After assembly, a motor's magnet rotor is balanced by taking metal away at both ends. The magnets and their iron must not be drilled, so each end needs a piece that may be.

- Seat: steel shaft, 22.04 mm. At the front, 3 mm of it is free between a collar and the rotor's core; at the rear, 4 mm.
- Rotor: 37.5 mm outside, turning in a 38.5 mm bore. The magnets' ends, from 31 to 37 mm diameter, face this piece, so it must not short their field.
- The rotor weighs 0.7 kg and runs at 6000 rpm. Balance grade G2.5 allows 2.8 g mm.
- It must stay tight at 110 °C and add little inertia.
- 40,000 a year.

Steel against the magnets' ends would short part of their field, so the ring is aluminium, 6061-T6, which also keeps inertia low. It is simply turned and parted off from tube.

At 36 mm outside it stays below the rotor's surface. Its 3 mm thickness fills the front seat. The face is 7 mm wide, enough for 4 mm holes: one sunk 2 mm deep with a flat-ended cutter at 15 mm radius removes 0.07 g, or 1.0 g mm, about a third of what the grade allows. A common 118° drill must not be used for it: its point adds 1.2 mm, so it would reach 3.2 mm deep, through the ring and into the core.

The bore is 21.97 mm, 0.07 mm under the shaft. Aluminium outgrows steel by about 0.02 mm there at 110 °C, so it remains tight. Hoop stress in the ring is at most 0.07 / 22 × 69,000 = 220 MPa, below the alloy's yield of about 275 MPa. A 0.4 mm chamfer on one face leads it onto the shaft.

CAD program (build123d, mm):

```python
"""Balance ring."""

from build123d import *

CORE_BORE = 22
BALANCE_OD, BALANCE_T, BALANCE_CHAMFER = 36, 3, 0.4
BALANCE_BORE = CORE_BORE - 0.03  # aluminium: still 0.045 tight at 110 C
UP = (Align.CENTER, Align.CENTER, Align.MIN)

with BuildPart() as ring:
    Cylinder(BALANCE_OD / 2, BALANCE_T, align=UP)
    Cylinder(BALANCE_BORE / 2, BALANCE_T, align=UP, mode=Mode.SUBTRACT)
    chamfer(ring.faces().sort_by(Axis.Z)[0].edges(), BALANCE_CHAMFER)

result = ring.part
```
